When a robot arm overruns into its buffer, its rounded end rises 16 mm above the underside of the electrical box over it, through a 64 mm round hole in the box's floor of 2 mm mild steel. This piece closes that hole and gives the arm its room, keeping dust and fingers out of the electrics. Inside the box a cable crosses 19 mm above the floor's upper face, and the corner of an electrical unit stands 37 mm from the hole's centre; the floor is painted after joining, and 40 are needed a year.

The room is tight in height, so the dome is a flat-topped cup with thin walls. It stands 18 mm on the floor's upper face, just under the cable. With a 2 mm top, its ceiling lies 18 mm above the floor's underside, which leaves the arm 2 mm.

The inside is 64 across, flush with the hole, so there is no edge for the arm to strike. The 2 mm wall makes it 68 outside, 3 mm clear of the unit's corner.

It is mild steel, like the floor, so that a weld round its foot closes the joint and both are painted together. Forty a year do not pay for a drawing tool, so the cup is turned from bar, wasteful as that is. The top edge has a 1 mm chamfer where the cable may touch.

The part in build123d (millimetres):

```python
"""Tray dome."""

from build123d import *

def half_section(profile):
    """Half section of a turned piece. Each corner is (diameter, z), (diameter, z, chamfer), or (diameter, z, 0, radius) where an arc leads to it."""
    corners = [Vector(p[0] / 2, p[1]) for p in profile]
    points = []
    for k, (corner, given) in enumerate(zip(corners, profile)):
        if len(given) == 3:
            points += [(corner + (corners[(k + step) % len(corners)] - corner).normalized() * given[2], None) for step in (-1, 1)]
        else:
            points.append((corner, given[3] if len(given) > 3 else None))
    with BuildSketch(Plane.XZ) as section:
        with BuildLine():
            for (start, _), (end, radius) in zip(points, points[1:] + points[:1]):
                RadiusArc(start, end, radius) if radius else Line(start, end)
        make_face()
    return section.sketch


PANE_T = 4
TRAY_T = 2
DOME_D = 64
DOME_H = 18
TRAY_DOME, PANE_DOME = ([(DOME_D, 0), (DOME_D + 2 * wall, 0), (DOME_D + 2 * wall, DOME_H, 1), (0, DOME_H), (0, DOME_H - wall), (DOME_D, DOME_H - wall)] for wall in (TRAY_T, PANE_T))

with BuildPart() as dome:
    revolve(half_section(TRAY_DOME), axis=Axis.Z)

result = dome.part
```
